In a front derailleur's parallelogram this link keeps the cage upright and meets both travel stops, at 12° and 39° outboard of hanging straight down. Depths are from the axis of the 34.9 mm seat tube, which lies 20 mm inboard of the link's upper pivot: that pivot's pin is 3.96 mm, between a 10 mm boss ending 14 mm behind and a pin head 22.2 mm behind; the cage's rivet, also 3.96 mm, is 17 mm below, with the front ear's inner face 5.7 mm behind and a 13.4 mm spring coil needing the space from 9.9 mm back; the spring's 1.8 mm wire ends in a hook that this link holds, 10.3 mm above the rivet and reaching forward to 15.6 mm. Two 3 mm stop screws, 14.2 mm behind, point down and inboard at 38° from upright, pass 6.6 mm either side of the upper pivot and end 8.5 mm (low) and 7.4 mm (high) short of it; backed out, they let the link swing from 9° to 54°; the load is 2.5 N·m, outdoors, for 100,000 links a year.

The stops load this link hardest: 2.5 N·m / 6.6 mm = 380 N on one screw tip. I forge it in 6061-T6 with a lobe for each screw, and mill a flat on each lobe that stands square to its screw at 12° or 39°, so the tip bears flat and not on its edge.

The upper eye starts 14.1 mm behind and the lower one at 5.9 mm, so the link is cranked. The upper eye is 8 mm long for two 4 mm bushes; the lower has one, because the spring needs the rest. A 14.5 mm recess clears the coil, and a 2 mm hole 10.3 mm above the lower pivot takes the spring's end. The lower eye is 9.4 mm across at the parting, to leave a wall round its pressed bush.

The low screw's lobe swings close to the seat tube. With the link let out to 54°, a sharp front edge on that lobe would pass the tube by only 0.15 mm, and a forged edge with its trimmed flash and paint can be out by more. So I mill a 0.5 mm chamfer on this edge where it faces the tube, which takes the flash off there and leaves 0.5 mm.

CAD program (FreeCAD, mm):

```python
"""Inner link, hanging straight down from its upper pivot, where X and Z start.

X runs inboard, Z up and Y to the rear from the seat tube's axis.
A and D are placed from that axis and the middle of the clamp on the tube.
"""

import math
import FreeCAD as App
import Part
from FreeCAD import Vector


def sin(angle):
    return math.sin(math.radians(angle))


def cos(angle):
    return math.cos(math.radians(angle))


TUBE_D, TUBE_GAP = 34.9, 0.5  # seat tube, and what the low screw's lobe leaves to it
LINK_L, LINK_LOW = 17, 12
LINK_HIGH, LINK_MOST = 39, 54  # at the high stop, and with its screw backed out
A = Vector(-34, 0, 3.5)  # upper pivot of the parallelogram's other link
D = A + Vector(14, 0, -18)  # upper pivot of this link
UPPER_EYE, LOWER_EYE = Vector(0, 0, 0), Vector(0, 0, -LINK_L)  # in this link
PLAY, EAR_PLAY = 0.1, 0.2  # at each side of an eye: beside milled faces, and beside the cage's bent ears
BUSH_OD = 5.5
BUSH_L = 4
STOCK = 1
DRAFT = 3
ARM_EDGE_R = 1.5
TOWER_FRONT = 10
INNER_PARTING = 13
FOOT_BOSS_D, FOOT_BOSS_Y = 10, 14  # the boss in front of the upper eye, and where it ends
LOW, HIGH = 1, -1
SCREW_WAY = (D - A).normalize()
SCREW_SIDE = Vector(-SCREW_WAY.z, 0, SCREW_WAY.x)
SCREW_Y = 14.2
SCREW_OFFSET = 6.6
SCREW_HEAD = {LOW: -1.7, HIGH: -0.6}
SCREW_L = 16
STOP_R, STOP_ASIDE = {LOW: 1.9, HIGH: 2.4}, {LOW: -0.9, HIGH: 0.2}  # each tip meets a flat milled on a lobe of the inner link
T = 1.2
EAR_FRONT = 4.5
LINK_FRONT = EAR_FRONT + T + EAR_PLAY
INNER_EYE_FRONT, INNER_EYE_REAR = FOOT_BOSS_Y + PLAY, FOOT_BOSS_Y + PLAY + 2 * BUSH_L
INNER_EYE_R = 4.7
EYE_FACE_D = 13
SPRING_SEAT_Y = LINK_FRONT + BUSH_L
SPRING_SEAT_D = 14.5
HOOK_AT = 10.3
HOOK_HOLE_D = 2
HOOK_HOLE_END = 15
HOOK_SEAT_D, HOOK_SEAT_Y = 25, 18.6


def outline(corners, inset=0, height=0):
    """A closed wire with rounded corners.

    The corners run counter-clockwise; an inset needs a radius at each of them.
    """
    points = [Vector(u, v, height) for u, v, _ in corners]
    arcs = []
    for i, (point, (_, _, r)) in enumerate(zip(points, corners)):
        if not r:
            arcs.append([point])
            continue
        before = (points[i - 1] - point).normalize()
        after = (points[(i + 1) % len(points)] - point).normalize()
        half = before.getAngle(after) / 2
        run = r / math.tan(half)
        inward = (before + after).normalize()
        centre = point + inward * (r / math.sin(half))
        convex = before.cross(after).z < 0
        scale = (r - inset if convex else r + inset) / r
        arc = (point + before * run, centre - inward * r, point + after * run)
        arcs.append([centre + (p - centre) * scale for p in arc])
    edges = []
    for i, arc in enumerate(arcs):
        edges.append(Part.LineSegment(arcs[i - 1][-1], arc[0]).toShape())
        if len(arc) == 3:
            edges.append(Part.Arc(*arc).toShape())
    return Part.Wire(edges)


def across(y):
    """The XZ plane at y; it faces the front."""
    return App.Placement(Vector(0, y, 0), App.Rotation(Vector(1, 0, 0), 90))


def drafted(corners, y0, y1, angle=DRAFT):
    """An outline drawn along Y, narrowing by the draft."""
    height = y0 - y1
    inset = abs(height) * math.tan(math.radians(angle))
    solid = Part.makeLoft([outline(corners), outline(corners, inset, height)], True, True)
    solid.Placement = across(y0)
    return solid


def oblong(width, height, r, u=0, v=0):
    return [(u + a * width / 2, v + b * height / 2, r) for a, b in ((1, -1), (1, 1), (-1, 1), (-1, -1))]


def bore(at, d, y0, y1):
    """A cylinder along Y."""
    return Part.makeCylinder(d / 2, y1 - y0, Vector(at.x, y0, at.z), Vector(0, 1, 0))


def slab(y0, y1):
    return Part.makeBox(120, y1 - y0, 120, Vector(-60, y0, -60))


def arc_corner(r, first, last):
    """The corner whose rounding is the arc of radius r about the origin between two angles."""
    middle, reach = (first + last) / 2, r / cos((last - first) / 2)
    return reach * cos(middle), reach * sin(middle), r


def on_tangent(r, angle, run):
    """A point on the counter-clockwise tangent to that arc."""
    return r * cos(angle) - run * sin(angle), r * sin(angle) + run * cos(angle)


def on_screw(side, along):
    """A point on the axis of the LOW or HIGH limit screw."""
    return A + SCREW_SIDE * (side * SCREW_OFFSET) + SCREW_WAY * along + Vector(0, SCREW_Y, 0)


def facing(origin, x, z):
    """The placement at origin with these X and Z directions."""
    return App.Placement(origin, App.Rotation(x, z.cross(x), z, "ZXY"))


def link_place(pivot, angle=LINK_LOW):
    return App.Placement(pivot, App.Rotation(Vector(0, 1, 0), angle))


def stop_face(side):
    """The inner link's flat, at the tip of the LOW or HIGH screw when the two meet; Z points to the screw."""
    tip = facing(on_screw(side, SCREW_HEAD[side] + SCREW_L), SCREW_SIDE, SCREW_WAY * -1)
    return link_place(D, {LOW: LINK_LOW, HIGH: LINK_HIGH}[side]).inverse() * tip


def tube_face():
    """The chamfer on the low screw's lobe, which faces the seat tube at the link's most angle; Z points to the tube."""
    to_tube = Vector(1, -1, 0).normalize()
    chamfer = facing(to_tube * -(TUBE_D / 2 + TUBE_GAP), Vector(0, 0, 1), to_tube)
    return link_place(D, LINK_MOST).inverse() * chamfer


def lobe(side, first, last, before, after):
    """The corners of the lobe that carries it, an arc between two angles, and of its flanks, each as (length, radius)."""
    r = STOP_R[side]
    centre = stop_face(side).multVec(Vector(STOP_ASIDE[side], 0, STOCK - r))
    corners = [(*on_tangent(r, first, -before[0]), before[1]), arc_corner(r, first, last), (*on_tangent(r, last, after[0]), after[1])]
    return [(centre.x + u, centre.z + v, radius) for u, v, radius in corners]


def milling(place, length, width):
    """What a cutter takes above a flat."""
    box = Part.makeBox(length, width, 3, Vector(-length / 2, -width / 2, 0))
    box.Placement = place
    return box


INNER_SHANK = [*((way * INNER_EYE_R, -LINK_L - INNER_EYE_R, 4.5) for way in (-1, 1)), (INNER_EYE_R, -15.5, 6), (3, -8, 8), (4.6, 0, 4)]
INNER_FRONT = [(3.6, 4.4, 3.2), (-4.4, 4.4, 4.1), *INNER_SHANK]
INNER_SIDE = [(LINK_FRONT - STOCK, -30, 0), (25, -30, 0), (25, 15, 0), (TOWER_FRONT - STOCK, 15, 0), (TOWER_FRONT - STOCK, -4.5, 2),
              (LINK_FRONT - STOCK, -8, 2)]
INNER_REAR = [*lobe(LOW, 30, 175, (8, 5), (5, 5)), *lobe(HIGH, 115, 245, (4.6, 2), (4.4, 2)), *INNER_SHANK]
INNER_EYE = oblong(FOOT_BOSS_D, FOOT_BOSS_D, 4.9)
HOOK = LOWER_EYE + Vector(0, 0, HOOK_AT)


def inner_link_forging():
    side = Part.Face(outline(INNER_SIDE, height=-20)).extrude(Vector(0, 0, 40))
    side.Placement = App.Placement(Vector(0, 0, 0), App.Rotation(Vector(1, 1, 1), 120))  # drawn in YZ
    front = drafted(INNER_FRONT, INNER_PARTING, LINK_FRONT - 2 * STOCK).common(side)
    # the rim of the front, without the lines across it where the step bends
    rim = [
        e for e in front.Edges
        if e.BoundBox.YMax < TOWER_FRONT and (e.BoundBox.ZLength > 0.01 or not -10 < e.CenterOfMass.z < 0)
    ]
    link = front.makeFillet(ARM_EDGE_R, rim)
    for corners in (INNER_REAR, INNER_EYE):
        link = link.fuse(drafted(corners, INNER_PARTING, INNER_EYE_REAR + STOCK))
    return link.removeSplitter()


link = inner_link_forging()
for tool in (
    slab(0, LINK_FRONT),  # faces
    slab(INNER_EYE_REAR, 25),
    bore(UPPER_EYE, EYE_FACE_D, 0, INNER_EYE_FRONT),
    bore(UPPER_EYE, BUSH_OD, 0, 25),  # bushes
    bore(LOWER_EYE, BUSH_OD, 0, 25),
    bore(LOWER_EYE, SPRING_SEAT_D, SPRING_SEAT_Y, 25),  # the spring's coil
    bore(LOWER_EYE, HOOK_SEAT_D, HOOK_SEAT_Y, 25),  # its hook
    bore(HOOK, HOOK_HOLE_D, HOOK_HOLE_END, 25),
):
    link = link.cut(tool)
for side in (LOW, HIGH):
    link = link.cut(milling(stop_face(side), 10, 120))
# milled after trimming, so that the flash goes too
link = link.cut(milling(tube_face(), 40, 10))

result = link
Part.show(result)
```
